A belt-driven module needs a housing at each end for its pulley shaft. Measure from the shaft axis at mid-width, in mm.

- Pulley: flanges 67 in diameter. It enters from the side, already on its shaft. The belt is 30 wide, its back runs at radius 32.9, and its teeth are 2.1 high. Both runs leave towards the beam. A new belt must be fed round without opening the housing.
- Bearing rings, one each side: M72 x 1 thread, 4.7 thick, seated 30.3 from mid-width, with a spigot of 67.97. The spigot lies only 19.5 to 22.5 from mid-width, behind a neck 53 in diameter, so that the end plate's screws can pass through the chamber.
- Motor adapter, either side, with its face 40 from mid-width: recess 76 in diameter and 5 deep; four M5 on a 64 square, whose screws enter 7.5 to 8.5.
- End plate, 43 from the axis: M6 threads at ±26 along the shaft and ±30 in height; 5 mm dowels at ±26, 18 above the axis.
- Belt pull: up to 2.3 kN towards the end plate.
- 400 a year.

The outline is constant along the shaft, so I saw 80 mm slices from an 86 x 86 mm extrusion in 6063 and machine the rest. Shallow flutes come with the profile.

A 68 mm chamber runs right through. It centres both ring spigots in one bore and lets the flanged pulley in from the side. Its wall is 1.1 mm from the belt's back, less than a tooth's height, so a belt pushed in stays in mesh as the shaft turns. Two chutes, tangent to the chamber, lead the belt in and out.

The M6 screws run the full depth from the outer end. They cross close to the motor threads, so their counterbores are only 7.5 mm deep, and the M5 holes are flat-bottomed at 10.2 mm, which clears the screw bores by 0.6 mm. Belt pull presses the housing onto its end plate, so the screws only hold it in place.

The model, in FreeCAD:

```python
"""Head housing. The shaft lies along z, +x points to the beam and +y up.

Names that end in _X give places along the shaft, and those in _Z give heights.
"""

import math
import FreeCAD as App
import Part
from FreeCAD import Vector

TAP_DRILL = {4: 3.3, 5: 4.2, 6: 5, 8: 6.8}
COUNTERBORE = {5: 9, 6: 10.5, 8: 14}
DRILL_POINT = 118
LEAD_IN = 0.4
DOWEL_D = 5
DOWEL_REAMED, DOWEL_DRILL, DOWEL_DRILLED = 6.5, 4.8, 7.5
DOWEL_SLOT_W, DOWEL_SLOT_L = DOWEL_D + 0.04, 6  # width +-0.02; one dowel of a pair locates, and the other clocks the piece in a slot along their line
FLANGE_D = 67
HEAD, HEAD_W, HEAD_CHAMFER, HEAD_SEAM = 86, 80, 3.5, 1.5
FLUTES, FLUTE_PITCH, FLUTE_R, FLUTE_DEPTH = 10, 7.5, 3, 0.8
HEAD_SCREW_X = 26
HEAD_SCREW_Z = 30
HEAD_SCREW_BORE, HEAD_SCREW_SINK = 6.4, 7.5  # the counterbores end short of the motor's threads
HEAD_DOWEL_Z = 18
CHAMBER_D = FLANGE_D + 1  # H7; it takes the shaft with its pulley from the side, and leads a new belt round in mesh
CHUTE_W, CHUTE_H, CHUTE_R, CHUTE_DEPTH, CHUTE_MOUTH = 38, 13, 5.2, 40, 2  # one for each belt run, tangent to the chamber
CHUTE_Z = (CHAMBER_D - CHUTE_H) / 2
PILOT_D, PILOT_DEPTH, MOTOR_SQUARE = 76, 5, 64  # face for the motor adapter, 4 x M5
MOTOR_TAPPED, MOTOR_DRILLED = 9, 10.2  # flat-bottomed, for screws that enter 7.5 to 8.5
RING_D = 72
RING_T = 4.7
RING_RELIEF_D, RING_RELIEF_W = 72.4, 1.6
SIDES = (-1, 1)


def point_length(d):
    return d / 2 / math.tan(math.radians(DRILL_POINT / 2))


def hole(d, depth, x=0, y=0, z=0):
    return Part.makeCylinder(d / 2, depth, Vector(x, y, z - depth))


def drilled_hole(d, depth):
    point = point_length(d)
    return hole(d, depth).fuse(Part.makeCone(0, d / 2, point, Vector(0, 0, -depth - point)))


def mouth(d, size=LEAD_IN, z=0):
    return Part.makeCone(d / 2, d / 2 + size, size, Vector(0, 0, z - size))


def dowel_hole(reamed=DOWEL_REAMED):
    return [drilled_hole(DOWEL_DRILL, DOWEL_DRILLED), hole(DOWEL_D, reamed), mouth(DOWEL_D)]


def slot_wire(length, width, z):
    r = width / 2
    c = length / 2 - r
    return Part.Wire([
        Part.LineSegment(Vector(-c, -r, z), Vector(c, -r, z)).toShape(),
        Part.Arc(Vector(c, -r, z), Vector(c + r, 0, z), Vector(c, r, z)).toShape(),
        Part.LineSegment(Vector(c, r, z), Vector(-c, r, z)).toShape(),
        Part.Arc(Vector(-c, r, z), Vector(-c - r, 0, z), Vector(-c, -r, z)).toShape(),
    ])


def dowel_slot():
    """Opens a dowel hole to a slot along x."""
    slot = Part.Face(slot_wire(DOWEL_SLOT_L, DOWEL_SLOT_W, 0)).extrude(Vector(0, 0, -DOWEL_REAMED))
    lead_in = Part.makeLoft([
        slot_wire(DOWEL_SLOT_L, DOWEL_SLOT_W, -LEAD_IN),
        slot_wire(DOWEL_SLOT_L + 2 * LEAD_IN, DOWEL_SLOT_W + 2 * LEAD_IN, 0),
    ], True, True)
    return [slot, lead_in]


def cut_at(shape, tools, placement):
    for tool in tools:
        shape = shape.cut(tool.transformed(placement.toMatrix()))
    return shape


HEAD_DOWELS = [Vector(HEAD / 2, HEAD_DOWEL_Z, s * HEAD_SCREW_X) for s in SIDES]
HEAD_DOWEL_SLOT = HEAD_DOWELS[1]


def head_section():
    h = HEAD / 2
    points = [
        (-h + HEAD_CHAMFER, -h), (h - HEAD_SEAM, -h),
        (h, -h + HEAD_SEAM), (h, h - HEAD_SEAM),
        (h - HEAD_SEAM, h), (-h + HEAD_CHAMFER, h),
        (-h, h - HEAD_CHAMFER), (-h, -h + HEAD_CHAMFER),
    ]
    points.append(points[0])
    return Part.Face(Part.makePolygon([Vector(x, y, -HEAD_W / 2) for x, y in points]))


head = head_section().extrude(Vector(0, 0, HEAD_W))

# flutes on the top and the back
flute_offset = HEAD / 2 + FLUTE_R - FLUTE_DEPTH
for i in range(FLUTES):
    along = (i - (FLUTES - 1) / 2) * FLUTE_PITCH
    for x, y in ((along, flute_offset), (-flute_offset, along)):
        head = head.cut(Part.makeCylinder(FLUTE_R, HEAD_W, Vector(x, y, -HEAD_W / 2)))

# belt chutes
for s in SIDES:
    chute = Part.makeBox(CHUTE_DEPTH, CHUTE_H, CHUTE_W,
                         Vector(HEAD / 2 - CHUTE_DEPTH, s * CHUTE_Z - CHUTE_H / 2, -CHUTE_W / 2))
    chute = chute.makeFillet(CHUTE_R, [e for e in chute.Edges if e.BoundBox.XLength > 1])
    head = head.cut(chute)
rims = [e for e in head.Edges
        if e.BoundBox.XMin > HEAD / 2 - 0.01
        and abs(e.CenterOfMass.y) < HEAD / 2 - HEAD_SEAM - 1
        and abs(e.CenterOfMass.z) < HEAD_W / 2 - 1]
head = head.makeChamfer(CHUTE_MOUTH, rims)

head = head.cut(Part.makeCylinder(CHAMBER_D / 2, HEAD_W, Vector(0, 0, -HEAD_W / 2)))

# motor pilot, ring seat and tapped holes at both ends
end_tools = [
    hole(PILOT_D, PILOT_DEPTH),
    mouth(PILOT_D),
    hole(RING_D, PILOT_DEPTH + RING_T),
    hole(RING_RELIEF_D, RING_RELIEF_W, z=RING_RELIEF_W - PILOT_DEPTH - RING_T),
    mouth(CHAMBER_D, z=-PILOT_DEPTH - RING_T),
]
for sx in SIDES:
    for sy in SIDES:
        x, y = sx * MOTOR_SQUARE / 2, sy * MOTOR_SQUARE / 2
        end_tools += [hole(TAP_DRILL[5], MOTOR_DRILLED, x, y), hole(5, MOTOR_TAPPED, x, y)]
for s, angle in ((1, 0), (-1, 180)):
    head = cut_at(head, end_tools,
                  App.Placement(Vector(0, 0, s * HEAD_W / 2), App.Rotation(Vector(1, 0, 0), angle)))

# head screws, from the back
for sy in SIDES:
    for sz in SIDES:
        start = Vector(-HEAD / 2, sy * HEAD_SCREW_Z, sz * HEAD_SCREW_X)
        head = head.cut(Part.makeCylinder(HEAD_SCREW_BORE / 2, HEAD, start, Vector(1, 0, 0)))
        head = head.cut(Part.makeCylinder(COUNTERBORE[6] / 2, HEAD_SCREW_SINK, start, Vector(1, 0, 0)))

# dowels
to_beam = App.Rotation(Vector(0, 1, 0), 90)
for point in HEAD_DOWELS:
    head = cut_at(head, dowel_hole(), App.Placement(point, to_beam))
head = cut_at(head, dowel_slot(), App.Placement(HEAD_DOWEL_SLOT, to_beam))

result = head.removeSplitter()
Part.show(result)
```
